At the tip of a disinfection robot's arm, one body must join the wrist shaft to a spray bar and split the liquid between the bar's two halves. Datum: the wrist axis, x toward the bar, in mm.

- Shaft: 8 across, with a flat 1 deep and 10 long at mid-length.
- Bar: its back at x 62.5, with 4.5 holes at 9 left, 7.5 up and 9 right, 7.5 down.
- Liquid: in from below, out to both sides at x 53.5, through fittings with M6 stems 5 long. 5 bar, about 1.1 l/min.
- Tilting lever: 3 thick, on one side, its hole bearing on the shaft, screwed with M3 at x 28 and 39. It passes up to 2 N m.
- Room from the middle: 17 on one side; 20 on the other, which lever and screw heads (4.7) share. On that side two nuts, 7.9 across and centred 18.25 from the wrist axis, stand in to 18.
- Tip load: 0.5 kg besides the bar with its fittings.
- Hypochlorite and peracetic acid, inside and out.
- 20 a year.

The liquid chooses the material: rigid PVC stands both disinfectants, and a solid block needs no seals between shaft clamp and manifold. I mill it from plate, 28 mm wide and 24 mm high, with a 12 mm radius round the wrist.

The shaft bore has 8 mm of wall all round. An M4 set screw from the top bears on the shaft's flat.

A 5 mm bore runs across at x 53.5 and meets another from below. The three mouths are M6 threads, 7 mm deep for the 5 mm stems. The bar's M4 threads are 11 mm deep, since plastic needs the length, and pass the side ports with 2.5 mm of wall.

The lever's two M3 threads are 8 mm deep and are repeated on the other side. They share 2 N m at a mean radius of 33.5 mm, or 30 N each. At 14 mm from the middle, each side stays within its room. The lever's outer face, at 17 mm, passes the nuts with 1 mm to spare; its screw heads reach 18.7 mm, but sweep 3 mm outside them.

The part in OpenSCAD (millimetres):

```openscad
// Head block. Clamps the wrist shaft, carries the bar, and divides the liquid between its halves.

$fn = 96;

wrist_shaft_d = 8;
block = [62.5, 28, 24];  // to the bar, width, height
block_screws = [28, 39];
block_thread = [3, 8];
block_port = 7;  // depth of the M6 ports
bar_thread = [4, 11];
bar_screws = [[9, 7.5], [-9, -7.5]];
rail_back = 9;  // the nozzle line behind the bar
pitch = [[3, 0.5], [4, 0.7]];
sides = [1, -1];
eps = 0.01;

nozzle_x = block[0] - rail_back;

length = block[0];
width = block[1];
height = block[2];

// A hole down from z = 0.
module bore(d, depth) {
    translate([0, 0, -depth])
        cylinder(d = d, h = depth + eps);
}

// A blind thread, drilled three pitches deeper.
module tapped(thread) {
    d = thread[0];
    depth = thread[1];
    p = lookup(d, pitch);
    bore(d, depth);
    bore(d - p, depth + 3 * p);
}

// Children on both side faces, with z pointing out of the block.
module faces(x) {
    for (side = sides)
        translate([x, side * width / 2, 0])
            rotate([-90 * side, 0, 0])
                children();
}

module profile() {
    difference() {
        union() {
            translate([0, -height / 2])
                square([length, height]);
            circle(d = height);
        }
        circle(d = wrist_shaft_d);
        translate([nozzle_x, 0])
            circle(d = 5);
    }
}

module head() {
    difference() {
        rotate([90, 0, 0])
            linear_extrude(width, center = true)
                profile();

        faces(nozzle_x)
            bore(6, block_port);
        translate([nozzle_x, 0, -height / 2])
            rotate([180, 0, 0]) {
                bore(6, block_port);
                bore(5, height / 2);
            }
        translate([0, 0, height / 2])
            bore(4, height / 2);

        for (x = block_screws)
            faces(x)
                tapped(block_thread);
        for (p = bar_screws)
            translate([length, p[0], p[1]])
                rotate([0, 90, 0])
                    tapped(bar_thread);
    }
}

head();
```
